Two small servo motors in a robot arm hang on a 6 mm aluminium carrier plate, which three of these parts hold parallel to a motor plate with 50 mm between the facing surfaces, so that belts and pulleys can run there. Each end is centred in a 9 mm recess, 3 mm deep, in the plate it meets, and an M5 screw with about 5 kN of preload passes along the common axis through both plates; the belts pull the carrier sideways with up to 300 N, and near one of the three places a nut plate leaves only 7 mm of radius about the axis once its belt is tight. The space is dry and covered, at 5 to 45 °C, and 4,500 parts are needed a year.

The part is a spacer in compression with a little bending, so I turn it from 6061-T6 bar in one piece, with a 5.5 mm hole for the screw.

The length between shoulders is the 50 mm asked for. A spigot of 8.9 mm at each end centres it in the 9 mm recess. It is 2.5 mm long, so 0.5 mm stays free at the floor and the shoulder does the bearing.

The body is 12 mm across, which leaves 1 mm to the nut plate. After the 0.5 mm edge chamfer the shoulder has 31 mm² of contact: 5,000 N / 31 = 161 MPa, below the alloy's yield of about 275 MPa.

If one part takes half the belt pull, 150 N at a lever of 25 mm gives 3.75 N m. On a section modulus of 162 mm³ that is 23 MPa.

The model, in CadQuery:

```python
"""Pillar."""

import cadquery as cq

CLEARANCE = {3: 3.4, 4: 4.5, 5: 5.5, 6: 6.6, 8: 9.0, 10: 11.0, 16: 18.5}  # ISO 273
LEAD_IN = 0.5
PILLAR = 50
PILLAR_SPIGOT = (9, 2.5)

spigots = (
    cq.Workplane("XY", origin=(0, 0, -PILLAR_SPIGOT[1]))
    .circle((PILLAR_SPIGOT[0] - 0.1) / 2)
    .extrude(PILLAR + 2 * PILLAR_SPIGOT[1])
)

result = (
    cq.Workplane("XY")
    .circle(12 / 2)
    .extrude(PILLAR)
    .edges("%CIRCLE")
    .chamfer(LEAD_IN)
    .union(spigots)
    .faces(">Z")
    .workplane()
    .hole(CLEARANCE[5])
    .faces("<Z or >Z")
    .edges()
    .chamfer(LEAD_IN)
)
```
